Two beams, one on each side, squeeze the top yoke of a transformer core in hot oil, and the whole core with its windings, about 345 kg, hangs from them by four hangers. From the yoke's centre and the outer face of its pressboard pad, each beam takes M12 cross studs at x ±335 mm at mid-height; M12 tie rods from below at x ±125 mm; and, on top, M10 bolts for lead supports at x ±200 mm and for hangers at x ±345 mm (feet 48 mm long, pulling at ±372 mm), all these upright bolts 27 mm out from the pad. Winding supports press up against it 50 mm below the yoke's centre line, the parts on top sit 50 mm above that line, the yoke ends at x ±310 mm, and live leads pass 68 mm out from the pad; 600 beams are made a year.

The beam needs a flat face to the yoke and a ledge above and below for upright bolts. A 100 × 50 × 5 mm channel has all three, and its height matches the two seats 50 mm above and below the centre line. It is sawn to 750 mm, drilled in a jig and given oil-proof paint.

The cross studs pass beyond the yoke's ends, so no hole weakens the laminations. The flanges reach 50 mm out, which leaves 18 mm to the live leads and room for a 26 mm flange nut round each tie rod.

Each hanger carries 345 × 9.81/4 = 846 N. As a beam the channel sees only 846 × 247/23,700 = 9 MPa at the tie rods' holes. The flange under a hanger is worked harder: counting just the 48 mm that the hanger covers, 846 × 22/(48 × 5²/6) = 93 MPa if the pull spreads evenly, against 235 for the steel. The pull acts 27 mm outside the hanger's bolt, so the peak there is higher and is to be tested.

CAD program (build123d, mm):

```python
"""Upper yoke clamp."""

from build123d import *

RIGHT, BACK, UP = Vector(1, 0, 0), Vector(0, 1, 0), Vector(0, 0, 1)
SIDES = (-1, 1)
CUT = Mode.SUBTRACT
CHANNEL_W, CHANNEL_H, CHANNEL_T = 100, 50, 5
CLEAR = {3: 3.4, 4: 4.5, 5: 5.5, 6: 6.6, 8: 9, 10: 11, 12: 13.5, 16: 17.5}
PACKETS = ((120, 17), (100, 37), (80, 48), (60, 54), (40, 59))
LIMB_PITCH = 250
PAD_T = 2
YOKE_CLAMP_L = 750
STUD_X = 335
TIE_Y = 88
HANGER_X = 345
YOKE_CLAMP_Y = PACKETS[-1][1] + PAD_T
CLEAT_FIX = 200


def about(width, middle=0):
    return middle - width / 2, middle + width / 2


def on(point, way=UP, x=None):
    """The place whose z points along way."""
    return Plane(Vector(point), x_dir=(BACK if abs(way.X) > 0.9 else RIGHT) if x is None else x, z_dir=way).location


def block(xs, ys, zs, mode=Mode.ADD):
    with Locations(tuple(sum(span) / 2 for span in (xs, ys, zs))):
        Box(*(abs(b - a) for a, b in (xs, ys, zs)), mode=mode)


def holes(d, points, way=UP, reach=15):
    """Round holes that run this far to both sides of each point."""
    with Locations(*[on(point, way) for point in points]):
        Cylinder(d / 2, 2 * reach, mode=CUT)


def channel_bar(xs):
    block(xs, about(CHANNEL_W), (0, CHANNEL_H))
    block(xs, about(CHANNEL_W - 2 * CHANNEL_T), (CHANNEL_T, CHANNEL_H), CUT)


def yoke_clamp(*outer_holes):
    """Tie rods pass its flange toward the coils, on +y."""
    with BuildPart() as part:
        channel_bar(about(YOKE_CLAMP_L))
        holes(CLEAR[12], [(s * STUD_X, 0) for s in SIDES])
        holes(CLEAR[12], [(x, CHANNEL_W / 2, TIE_Y - YOKE_CLAMP_Y) for x in about(LIMB_PITCH)], BACK)
        holes(CLEAR[10], [(s * x, -CHANNEL_W / 2, TIE_Y - YOKE_CLAMP_Y) for s in SIDES for x in outer_holes], BACK)
    return part.part


result = yoke_clamp(CLEAT_FIX, HANGER_X)
```
